Thirteen free rollers guide film through a slitter rewinder, and each end of each roller needs a part that joins its tube to its bearing: 1,560 a year. The tube, aluminium on all rollers but one, has a seat 67 mm across and 30 mm deep. Measured inward from the tube's end, a 6006 bearing (30 × 55 × 13 mm) lies between 4 and 17 mm, a circlip 35 mm across on the fixed axle lies just outside it, and beyond the bearing the axle is 35 mm thick; the load is up to 1.8 kN across the axis at 1,990 rpm, indoors and dry.

This part centres a tube on its bearing, so its outside and its bearing seat must run true to each other. Both are turned in one chucking from thick 6061 tube, which expands with the aluminium rollers as they warm.

The outside is 66.96 mm, 0.04 mm under the tube's seat, and is bonded in. A press fit would squeeze the bearing seat, which has only 6 mm of wall round it.

The 54.98 mm seat is 17 mm deep. The 13 mm bearing goes in to the shoulder, and the last 4 mm shelter the circlip. Behind it the bore narrows to 49 mm, which gives the outer ring a 3 mm shoulder and clears the axle by 7 mm all round. The load presses on the seat with only 1,800 N / (55 × 13 mm) = 2.5 MPa, which aluminium bears easily.

CAD program (CadQuery, mm):

```python
"""End plug."""

import cadquery as cq

snug = 0.04
seat_fit = 0.02  # a bearing's outer ring in its N7 seat
bearing_sizes = {6006: (30, 38, 55, 13), 6007: (35, 43.6, 62, 14), 6210: (50, 62.8, 90, 20), 6212: (60, 76, 110, 22)}
face = 1330
roller_bore = 67
plug_length = 30
axle_shoulder = 648


def seat(number):
    """The bore that holds a bearing's outer ring."""
    return bearing_sizes[number][2] - seat_fit


def make_end_plug():  # housing seat 6006; bonded in, so that the seat keeps its size
    return (
        cq.Workplane("XY")
        .circle((roller_bore - snug) / 2)
        .circle(49 / 2)
        .extrude(-plug_length)
        .faces(">Z")
        .workplane()
        .hole(seat(6006), face / 2 - axle_shoulder)
        .faces("<Z or >Z")
        .edges()
        .chamfer(1)
    )


result = make_end_plug()
```
